Between a camera arm's tube and its tilting head sits a holder for the tilt servo. Take the tilt axis as datum, with x back along the arm and z along the axis from the tube's centre line: the 16 mm tube ends at x = 28, and a 3 mm cross pin, square to the tilt axis, secures it at x = 38. The servo's case spans x from -6 to 17, is 12 mm wide and reaches down to z = -13; its ears rest at z = 5, with tapping screws at x = -8.3 and 19.3. The head's fork has its inner faces at z = 16 and -18.5, its web 15 mm from the axis, and a 3 mm pivot pin in the lower arm; it swings 90 degrees each way. Peak torque is 0.65 N m, outdoors, 20 a year.

A pocket for a servo and a socket for a tube, 20 times a year, is a job for printing. ASA stands the weather.

The servo drops in from one side and hangs by its ears on 1.7 mm pilot holes. Below it a floor 5 mm thick has a 3.03 mm hole on the tilt axis. A printer does not hold such a fit, so this hole and the cross pin's, of 2.97 mm, are reamed after printing. The fork's lower pin turns there, so the servo's own bearing does not carry the head alone. The floor ends 0.3 mm short of the fork's arm.

The far end of the cradle is 11.3 mm from the axis and has a chamfered corner, so the web swings past freely.

The tube enters a 22 mm square socket, 20 mm deep, with the pin pressed across it. The block is printed standing on this socket, which keeps the bore round. Bending then pulls across the layers, but at 0.65 N m the floor sees only about 4 MPa.

The model, in OpenSCAD:

```openscad
// Wrist block.

$fn = 96;

JOINT_PIN = 3;
FOREARM_TUBE = [16, 1];
WRIST_SOCKET = [28, 48];
WRIST_PIN_Y = 38;
SERVO_TOP = 12;
SERVO_SCREWS = [-8.3, 19.3];
SERVO_EAR = [5, 7];
YOKE_LOW = 18.5;
YOKE_PIN_L = 8;
PILOT = 1.7;  // for 2.2 tapping screws
LEAD_IN = 0.4;
TIGHT_IN_PLASTIC = 0.03;
eps = 0.001;

CRADLE_END = 23.3;
CRADLE_FLOOR = [0.3 - YOKE_LOW, SERVO_TOP - 25.2];
CRADLE_FIT = JOINT_PIN + 0.03;
WRIST_SIDE = 22;

// A hole from z = 0 down, open at the top.
module hole(d, depth) {
    translate([0, 0, -depth])
        cylinder(d = d, h = depth + eps);
}

// A 45 degree lead-in for a hole whose mouth is at z = 0.
module lead_in(d, size = LEAD_IN) {
    translate([0, 0, -size - 0.2])
        cylinder(r1 = d / 2 - 0.2, r2 = d / 2 + size + eps, h = size + 0.2 + eps);
}

// Holds a micro servo by its ears, open toward +y.
module cradle() {
    ear = SERVO_TOP - SERVO_EAR[1];
    end = CRADLE_END + eps;
    difference() {
        translate([0, 0, CRADLE_FLOOR[0]])
            linear_extrude(ear - CRADLE_FLOOR[0])
                polygon([
                    [-11.3 + 3, -8.5], [end, -8.5],
                    [end, 6], [-11.3, 6], [-11.3, -8.5 + 3]
                ]);
        translate([-6.2, -6.2, CRADLE_FLOOR[1]])
            cube([17.2 + 6.2, 6 + 6.2 + eps, ear - CRADLE_FLOOR[1] + eps]);
        for (x = SERVO_SCREWS)
            translate([x, 0, ear])
                hole(PILOT, 6);
        translate([0, 0, CRADLE_FLOOR[0]])
            rotate([180, 0, 0])
                hole(CRADLE_FIT, YOKE_PIN_L);
    }
}

module socket() {
    difference() {
        translate([CRADLE_END, 0, 0])
            rotate([90, 0, 90])
                linear_extrude(WRIST_SOCKET[1] - CRADLE_END)
                    hull() {
                        square([WRIST_SIDE, WRIST_SIDE - 2 * 5], center = true);
                        square([WRIST_SIDE - 2 * 5, WRIST_SIDE], center = true);
                    }
        translate([WRIST_SOCKET[1], 0, 0])
            rotate([0, 90, 0]) {
                hole(FOREARM_TUBE[0] + 0.2, WRIST_SOCKET[1] - WRIST_SOCKET[0]);
                lead_in(FOREARM_TUBE[0] + 0.2);
            }
        translate([WRIST_PIN_Y, 0, 0])
            rotate([90, 0, 0])
                cylinder(d = JOINT_PIN - TIGHT_IN_PLASTIC, h = WRIST_SIDE + 2 * eps, center = true);
    }
}

union() {
    cradle();
    socket();
}
```
